A thin steel tube runs through the hollow centre of a robot joint, guides the wires and carries an encoder's target at its far end. This piece fixes the tube's near end to the joint's output.

- The tube is stainless steel, Ø15 h5 with a 1.5 mm wall. It must stand square, stick out 4 mm in front, and never slip round.
- The output offers a recess of Ø40 H8, 2.5 mm deep, with a bore of Ø18.5 behind it; aluminium, thick enough for M3 threads.
- The next link lies 0.5 mm in front of the recess's mouth.
- Only seal drag and the twist of four wires load it.
- Grease lies behind; none may come through.
- 3,600 a year.

The tube needs length to stand square, but the recess is only 2.5 mm deep. So a hub reaches back into the bore: Ø18 outside, and 10 mm long with the flange.

Its bore is Ø14.97 H6, a press fit of 0.011 to 0.03 mm on the h5 tube, that holds it without glue or screws. Even if the tube did not give at all, the hub would see 0.03 / 15 × 69 GPa = 138 MPa, half of what 6061-T6 bears.

The flange is Ø39.96 × 2.5 mm and fills the recess flush. Four countersunk M3 screws on a 30 mm circle keep their heads under the face, clear of the next link. The flat back takes a bead of sealant against the grease.

It is turned in one piece, so bore and rim run true, and drilled in a jig.

CAD program (CadQuery, mm):

```python
"""Large tube flange."""

import cadquery as cq

CLEARANCE = {2: 2.4, 2.5: 2.9, 3: 3.4, 4: 4.5, 5: 5.5, 6: 6.6, 8: 9, 10: 11}
SUNK_HEAD = 2.24  # ISO 10642, in diameters
SUNK_BELOW = 0.1  # a countersunk head under its face
SLIP = 0.04  # off a spigot's diameter
TUBE_FLANGE = 2.5
TUBE_HUB = (1.5, 10, 0.03)  # of that flange: wall, long, tight on the tube by

tube = 15  # across
tube_flange = (40, 30, 4)  # across, screw circle, screws
tube_screw = 3


def countersink_d(m):
    return SUNK_HEAD * m + 2 * SUNK_BELOW


wall, long, tight = TUBE_HUB
r = (tube_flange[0] - SLIP) / 2
hub = tube / 2 + wall
bore = (tube - tight) / 2
across, screw_circle, screws = tube_flange

# Half section, with its chamfers
flange = (
    cq.Workplane("XZ")
    .polyline([
        (bore, 0),
        (r, 0),
        (r, TUBE_FLANGE - 0.5),
        (r - 0.5, TUBE_FLANGE),
        (hub, TUBE_FLANGE),
        (hub, long - 0.3),
        (hub - 0.3, long),
        (bore + 0.3, long),
        (bore, long - 0.3),
    ])
    .close()
    .revolve(360, (0, 0, 0), (0, 1, 0))
)

# Screws, countersunk from below
result = (
    flange.faces("<Z")
    .workplane(origin=(0, 0, 0))
    .polarArray(screw_circle / 2, 0, 360, screws)
    .cskHole(CLEARANCE[tube_screw], countersink_d(tube_screw), 90)
)
```
